- Floor member for one side of a cabinet stand. It holds two upright legs, stands on two levelling feet and carries one end of a footrest.
- Datum: the middle of its length. Its underside sits 40 mm above the floor.
- Legs: 35 mm square hollow sections, upright on the top face at 255 mm either side of the datum. Liquid inside them must be able to run out at the bottom.
- Feet: M10 studs from below at 370 mm either side, reaching up to 50 mm above the underside.
- Footrest: a flat bracket lies on the top face and is held by an M6 stud, 135 mm in front of the datum.
- Worst load: 2,700 N on one foot, coming from the leg nearest to it.
- Both ends must be closed with bought push-in caps, 14 mm deep.
- Length limit: 890 mm.
- Indoors, wiped with disinfectant.
- 1,200 a year.

The foot stands 115 mm outside its leg, so the runner bends by 2,700 N x 115 mm = 311 Nm. I use S235 rectangular tube, 60 x 40 x 3 mm, on edge. Even through the drain holes under the leg, one in the top wall and one in the bottom, the stress is only about 42 MPa. The 3 mm wall is there because each foot pushes on the middle of the bottom wall.

That wall would hold just two turns of M10, so 13 mm holes take rivet nuts. The footrest's M6 rivet nut sits in a 9 mm hole countersunk to 11 mm, which keeps the top flush for the bracket.

At 800 mm long, the tube runs 30 mm past each foot, so a 14 mm cap clears the rivet nut. The top wall has an 8 mm drain under each leg, an 8 mm hole above each foot that is plugged later, and a 6 mm vent in the middle. The two leg drains are drilled on through the bottom wall. Otherwise liquid that comes in through them or the open vent would stay in the runner: its ends are capped, and the feet's studs fill the only other holes in the bottom wall. The tube is sawn, drilled in a jig and powder coated after welding, with the rivet-nut holes masked.

The model, in FreeCAD:

```python
"""Runner. Its underside is at z = 0."""

import FreeCAD as App
import Part
from FreeCAD import Vector

TUBE = 40
WALL = 2  # other tubes of the stand
LIGHT_WALL = 1.5  # other tubes of the stand
LEG_WALL = 2.5  # the legs
HEAVY_WALL = 3  # runners, where a foot loads the middle of one wall
CORNERS = {LIGHT_WALL: 3, WALL: 3, LEG_WALL: 5, HEAVY_WALL: 4}  # outside radius for each wall
POST_PITCH = 510
RUNNER_L = 800
RUNNER_H = 60
RUNNER_PLUG_HOLE = 8  # above each foot
RUNNER_VENT = 6  # in the middle of the top
LEG_DRAIN = 8  # through both walls of the runner, under each leg
FOOTREST_Y = -135
FOOT_PITCH = 740
FOOT_NUT_HOLE = 13  # for an M10 rivet nut
KNOB_NUT_HOLE = 9  # for an M6 rivet nut
KNOB_NUT_HEAD = 11  # countersunk flush under the bracket

DOWN = Vector(0, 0, -1)


def rounded_bar(width, height, length, radius):
    bar = Part.makeBox(width, length, height, Vector(-width / 2, -length / 2, -height / 2))
    along_y = [
        e for e in bar.Edges
        if abs(e.Vertexes[0].Point.y - e.Vertexes[1].Point.y) > length / 2
    ]
    return bar.makeFillet(radius, along_y)


def tube(width, height, wall, length):
    outside = rounded_bar(width, height, length, CORNERS[wall])
    inside = rounded_bar(width - 2 * wall, height - 2 * wall, length, CORNERS[wall] - wall)
    return outside.cut(inside)


def top_hole(diameter, y, depth):
    return Part.makeCylinder(diameter / 2, depth, Vector(0, y, RUNNER_H), DOWN)


runner = tube(TUBE, RUNNER_H, HEAVY_WALL, RUNNER_L)
runner.translate(Vector(0, 0, RUNNER_H / 2))

holes = []
for y in (-FOOT_PITCH / 2, FOOT_PITCH / 2):
    holes.append(Part.makeCylinder(FOOT_NUT_HOLE / 2, 2 * HEAVY_WALL, Vector(0, y, 0)))
    holes.append(top_hole(RUNNER_PLUG_HOLE, y, 2 * HEAVY_WALL))
holes.append(top_hole(RUNNER_VENT, 0, 2 * HEAVY_WALL))
for y in (-POST_PITCH / 2, POST_PITCH / 2):
    holes.append(top_hole(LEG_DRAIN, y, RUNNER_H))
holes.append(top_hole(KNOB_NUT_HOLE, FOOTREST_Y, 2 * HEAVY_WALL))
# 90 degree countersink
holes.append(
    Part.makeCone(KNOB_NUT_HEAD / 2, 0, KNOB_NUT_HEAD / 2, Vector(0, FOOTREST_Y, RUNNER_H), DOWN)
)

for hole in holes:
    runner = runner.cut(hole)

result = runner
Part.show(result)
```
